This piece carries a pole-mounted 40.5 kV fuse and ties its two insulator posts together. Datum: the middle of its upper face.

- Posts: 52 mm round feet on the centre line, each with two M8 threads 30 mm apart lengthwise. A jig sets the feet anywhere from 552 to 560 mm between centres. Bolts come from below with 24 mm washers, and their heads and washers take 10 mm of depth.
- Pole bracket, flat: M10 bolts in two rows 98 mm apart, spaced 480, 565 or 650 mm along the row; or two M12 on the centre line, 670 mm apart. An earth lug shares an M12.
- Load: the fuse pushes the posts apart with 110 N, up to 590 mm above their seats. The posts should lean less than 1 mm each because of this piece.

It stands outdoors for decades. We need 3,000 a year.

The push puts up to 110 × 590 = 65 Nm into each end, so stiffness settles the section. A flat 4 mm plate 120 wide has a second moment of only 640 mm⁴ and would let the posts flop outward. Bent into a hat 30 mm high, the same 4 mm sheet has about 86,000 mm⁴. Each post then leans 65,000 × 560 / (2 × 206,000 × 86,000) × 590 = 0.6 mm.

The hat also leaves 26 mm underneath for the bolt heads, and its flanges lie on the bracket. The top is 62 mm wide and the piece 720 mm long.

The post bolts get slots 9 wide and 15 long, which cover the jig's whole range. Twelve flange slots of 32 × 11 take the three M10 patterns, and two slots of 28 × 14 take the M12 bolts. But the top stands 26 mm clear of the bracket where an M12 clamps it: fully tightened, the bolt pulls with some 30 kN, and 4 mm of S235 gives way at about 4π × 235 × 4² / 4 = 12,000 N, even without the slot. So two loose steel spacer tubes are packed with each piece, 25 mm outside, 15 mm bore and 26 mm long, and hot-dip galvanised too. The fitter slips one over each M12 that holds the piece to the bracket, between bracket and top, where it takes the pull at 30,000 / 314 = 96 MPa. The tubes are pieces of their own, so the model below leaves them out.

It is laser cut and bent from S235 with four bends, which needs no special tool, then hot-dip galvanised so that the cut edges are covered too.

CAD program (FreeCAD, mm):

```python
"""Base.

The origin is midway along the piece, level with the underside of its flanges: 30 mm below the datum, the middle of the upper face. Z points up.
"""

import FreeCAD as App
import Part
from FreeCAD import Vector

SIDES = (-1, 1)
M8_HOLE = 9
BASE_L, BASE_H, BASE_T = 720, 30, 4
BASE_TOP_W, BASE_W = 62, 120
END_SLOT, END_SLOT_X = (28, 14), 336  # each M12 to the bracket passes a loose spacer tube under the top, 25 x 15 x 26
FOOT_SLOT, FOOT_SLOT_X, FOOT_SLOT_Y = (32, 11), (241, 283, 325), 49
POST_SETTING = 6
POST_X = 280
POST_BOLTS = (-15, 15)


def mirrored(half):
    return half + [(-y, z) for y, z in reversed(half)]


def bend_edges(shape, heights):
    """The lengthwise edges at these heights, without those of the flange ends."""
    return [
        e for e in shape.Edges
        if e.BoundBox.XLength > BASE_L - 1
        and abs(e.CenterOfMass.y) < BASE_W / 2 - 1
        and any(abs(e.CenterOfMass.z - z) < 0.01 for z in heights)
    ]


def slot(length, width, x, y):
    """A round-ended slot along X, given by its overall length."""
    r = width / 2
    a = length / 2 - r
    wire = Part.Wire([
        Part.LineSegment(Vector(x - a, y - r, 0), Vector(x + a, y - r, 0)).toShape(),
        Part.Arc(Vector(x + a, y - r, 0), Vector(x + a + r, y, 0), Vector(x + a, y + r, 0)).toShape(),
        Part.LineSegment(Vector(x + a, y + r, 0), Vector(x - a, y + r, 0)).toShape(),
        Part.Arc(Vector(x - a, y + r, 0), Vector(x - a - r, y, 0), Vector(x - a, y - r, 0)).toShape(),
    ])
    return Part.Face(wire).extrude(Vector(0, 0, BASE_H))


# Hat section, extruded along X
HAT_Y = BASE_TOP_W / 2
under = mirrored([(-BASE_W / 2, 0), (-HAT_Y + BASE_T, 0), (-HAT_Y + BASE_T, BASE_H - BASE_T)])
over = mirrored([(-BASE_W / 2, BASE_T), (-HAT_Y, BASE_T), (-HAT_Y, BASE_H)])
points = [Vector(-BASE_L / 2, y, z) for y, z in under + over[::-1]]
base = Part.Face(Part.makePolygon(points + points[:1])).extrude(Vector(BASE_L, 0, 0))

# Bends: inside radius BASE_T, outside radius 2 * BASE_T
base = base.makeFillet(BASE_T, bend_edges(base, (BASE_T, BASE_H - BASE_T)))
base = base.makeFillet(2 * BASE_T, bend_edges(base, (0, BASE_H)))

cuts = []
for s in SIDES:
    corner = Vector(s * END_SLOT_X - END_SLOT[0] / 2, -END_SLOT[1] / 2, 0)
    box = Part.makeBox(*END_SLOT, BASE_H, corner)
    cuts.append(box.makeFillet(2, [e for e in box.Edges if e.BoundBox.ZLength > BASE_H - 1]))
    for x in FOOT_SLOT_X:
        for k in SIDES:
            cuts.append(slot(*FOOT_SLOT, s * x, k * FOOT_SLOT_Y))
    for x in POST_BOLTS:
        cuts.append(slot(POST_SETTING + M8_HOLE, M8_HOLE, s * (POST_X - POST_SETTING / 2) + x, 0))

result = base.cut(cuts)
Part.show(result)
```
